Under the steel deck of a palletizing robot, a well 336 mm long and 252 mm wide lets the foot of a lifting column hang through, and this part closes it against dirt and splashes from the floor. Measured from the deck's underside at the middle of the well, two fixed upright webs, 250 mm wide and 8 mm thick, stand across its length with their outer faces 160 mm either side of centre; beyond them the well is already covered from above, all but the 1 mm of play round the flanges that run outward from both edges of each web, through slots in the deck, to 207 mm from centre. They reach 60 mm down, and the 240 mm square column 54 mm at its lowest. Nothing may hang more than 72 mm below the deck, because the floor is close. The part carries no load, is never removed, and is coated together with the deck. We need 300 a year.

Only two long sides and the floor are open, because the upright webs already stand across the ends. A plain U is therefore enough, with no end walls to fold: 2 mm DC01, laser-cut and bent twice.

It is 320 mm long, so its ends finish flush with the webs' outer faces. The sides stand 252 mm apart inside, level with the edges of the well. That leaves 1 mm beside the webs, and the upper edges meet the deck's underside, where they are welded.

The inside floor lies 62 mm down, 2 mm below the webs and 8 mm below the lowered column. With the sheet the pan hangs 64 mm down, 8 mm inside the limit. Since nothing rests on it, 2 mm is thick enough to weld and to keep its shape. Welding before coating lets the paint cover the seam as well.

The sheet alone would not keep splashes out: at each end it leaves a slot, 2 mm high under the web and 1 mm wide up both its edges. So a bead of elastic sealant fills these slots and the 1 mm of play along the flanges. It is run from below once the webs are bolted down, and before the lift's belt guard goes on beside the pan. The deck's tubes stand against the flanges' tips, so there the play is filled from above. If the webs ever come out, the bead is cut and run anew.

CAD program (CadQuery, mm):

```python
"""Well pan. Closes the well in the deck from below. z = 0 is the floor; the deck's underside lies at z = 122, and the middle of the well at x = y = 0."""

import cadquery as cq

DECK_TOP, DECK_THICK = 132, 10
COLUMN_SIDE = 240
GUIDE_HEIGHT = 36  # size 25 profile rail and its blocks, between column and webs
SEAT_DEPTH = 2  # milled into column and webs for the blocks and rails
UPRIGHT_WIDTH, UPRIGHT_WALL, UPRIGHT_BOTTOM, UPRIGHT_PLAY = 250, 8, 62, 1
BLOCK_X = COLUMN_SIDE / 2 - SEAT_DEPTH
UPRIGHT_X = BLOCK_X + GUIDE_HEIGHT - SEAT_DEPTH

thick, radius = 2, 2  # folded sheet and its inside bend
y, under, bottom = UPRIGHT_WIDTH / 2 + UPRIGHT_PLAY + thick, DECK_TOP - DECK_THICK, UPRIGHT_BOTTOM - 4
length = 2 * (UPRIGHT_X + UPRIGHT_WALL)

inside = (
    cq.Workplane("XY", origin=(0, 0, bottom + thick))
    .box(length, 2 * (y - thick), under - bottom - thick, centered=(True, True, False))
    .edges("|X and <Z")
    .fillet(radius)
)

# Sealant fills the 2 mm under each web and the 1 mm beside it, once the webs are bolted down
result = (
    cq.Workplane("XY", origin=(0, 0, bottom))
    .box(length, 2 * y, under - bottom, centered=(True, True, False))
    .edges("|X and <Z")
    .fillet(radius + thick)
    .cut(inside)
)
```
